Datum: where the roll axis (X) crosses the pitch axis (Y); Z is up.
- Job: carry the roll axis on the pitch axis and end both tilts at 37.5°.
- Roll: two 10 × 22 × 6 mm bearings, a sleeve and a spring fill x = 4.5 to −27, and go in from the left. A bracket closes the left end at x = −28, with four M3 screws on a 21 mm square.
- Pitch: two 6 mm trunnions, gripped 12 mm, run in cheeks whose inner faces are at y = ±32.
- Pitch stops: two 8 × 22 mm pins along Y at z = −26, ending at y = ±39.5.
- Roll stop: a buffer 18 mm across, on an 8 mm pin at x = 16.5, turns with the spindle and spans radii 14.5 to 34.5. Its hub, 32 mm across, fills x = 9.5 to 23.5.
- Lead: an M2.5 × 8 screw holds a clip for the roll encoder's lead, 1.6 mm thick under the head, on the face at x = −6.5, at y = −25.5, z = −12.
- Load: 15 N m on either stop.
- Dry; 60 yearly.

One block has to hold two crossing axes true, so it is milled from solid 6061. Both roll bearings share a single 22 mm bore, cut from the left in one pass, which lines them up. It ends on a lip 2 mm thick with an 18 mm hole.

The sides stand at y = ±31, 1 mm inside the cheeks. The trunnion bores enter there at 6 mm for a press fit. Below them, legs 13.5 mm thick reach down to z = −33 and grip the pitch pins over their full thickness. Each pin carries 15 / 0.026 / 2 = 289 N.

For roll, two horns run out to x = 23.5. Their faces slant at 37.5°, so the buffer lies flat along 17.5 mm of them instead of striking an edge: 15 / 0.0258 = 582 N over 8 × 17.5 mm is 4.2 MPa. The horns start 17.5 mm from the centre, which lets the hub turn between them with 1.5 mm to spare.

The part in CadQuery (millimetres):

```python
"""Cross block."""

from math import cos, radians, tan
import cadquery as cq

TILT = 37.5
COARSE = {2.5: 0.45, 3: 0.5, 4: 0.7, 5: 0.8, 6: 1}
MOUNT_THREAD = 8
CLIP_THREAD = 7.5
LEAD_IN = 0.4
TILT_BEARING = (6, 19, 6)  # 626
ROLL_BEARING = (10, 22, 6)  # 6900
LIP = 2  # width of the shoulder behind an outer ring
BLOCK_LEFT, BLOCK_RIGHT, BLOCK_Y, BLOCK_DOWN, BLOCK_BOSS, BLOCK_SIDE_UP, ARCH_R = 28, 6.5, 31, 33, 30, 8, 6.5
MOUNT_PITCH = 21
RIGHT_RACE = BLOCK_RIGHT - LIP
STOP_SEAT = 7.98
STOP_GRIP = 13.5
PAD_D = 18
PITCH_STOP_R = 26
ARCH_Y, HORN_TOP, HORN_LOW = BLOCK_Y - STOP_GRIP, 3, 22
FINGER_X = 16.5
SPINDLE_HUB_L = 14
SPINDLE_RIGHT = FINGER_X + SPINDLE_HUB_L / 2
BLOCK_CLIP = (-25.5, -12)


def square(pitch, across=None):
    """The four corners of a pattern about the origin."""
    return [(sx * pitch / 2, sy * (across or pitch) / 2) for sx, sy in ((-1, -1), (1, -1), (1, 1), (-1, 1))]


def tapped_hole(body, place, points, size, depth):
    """A blind thread, drilled three pitches deeper."""
    body = body.copyWorkplane(place).pushPoints(points).hole(size, depth)
    return body.copyWorkplane(place).pushPoints(points).hole(size - COARSE[size], depth + 3 * COARSE[size])


def seat(body, place, diameter, depth):
    """A bore with a lead-in."""
    return body.copyWorkplane(place).pushPoints([(0, 0)]).cskHole(diameter, diameter + 2 * LEAD_IN, 90, depth)


half, face_y = BLOCK_BOSS / 2, PAD_D / 2 / cos(radians(TILT))
block = (
    cq.Workplane("YZ")
    .moveTo(0, half)
    .lineTo(half, half)
    .lineTo(BLOCK_Y, BLOCK_SIDE_UP)
    .lineTo(BLOCK_Y, -BLOCK_DOWN)
    .lineTo(ARCH_Y, -BLOCK_DOWN)
    .lineTo(ARCH_Y, -half - ARCH_R)
    .tangentArcPoint((ARCH_Y - ARCH_R, -half), relative=False)
    .lineTo(0, -half)
    .mirrorY()
    .extrude(BLOCK_RIGHT, both=True)
)
boss = cq.Workplane("YZ").rect(BLOCK_BOSS, BLOCK_BOSS).extrude(-BLOCK_LEFT).edges("|X").fillet(3)

# two horns: the roll buffer lies flat on their slanted faces
horn = (
    cq.Workplane("YZ")
    .polyline([
        (ARCH_Y, -HORN_TOP),
        (ARCH_Y, (face_y - ARCH_Y) / tan(radians(TILT))),
        (face_y + HORN_LOW * tan(radians(TILT)), -HORN_LOW),
        (BLOCK_Y, -HORN_LOW),
        (BLOCK_Y, -HORN_TOP),
    ])
    .close()
    .extrude(SPINDLE_RIGHT)
)
block = block.union(boss).union(horn).union(horn.mirror("XZ"))

left = cq.Workplane("ZY", origin=(-BLOCK_LEFT, 0, 0))
block = seat(block, left, ROLL_BEARING[1], BLOCK_LEFT + RIGHT_RACE)
block = block.copyWorkplane(left).pushPoints([(0, 0)]).hole(ROLL_BEARING[1] - 2 * LIP)
block = tapped_hole(block, left, square(MOUNT_PITCH), 3, MOUNT_THREAD)
block = tapped_hole(block, cq.Workplane("ZY", origin=(-BLOCK_RIGHT, *BLOCK_CLIP)), [(0, 0)], 2.5, CLIP_THREAD)
for plane, side in (("XZ", -1), ("ZX", 1)):
    block = seat(block, cq.Workplane(plane, origin=(0, side * BLOCK_Y, 0)), TILT_BEARING[0], BLOCK_Y)
    block = seat(block, cq.Workplane(plane, origin=(0, side * BLOCK_Y, -PITCH_STOP_R)), STOP_SEAT, BLOCK_Y)

result = block
```
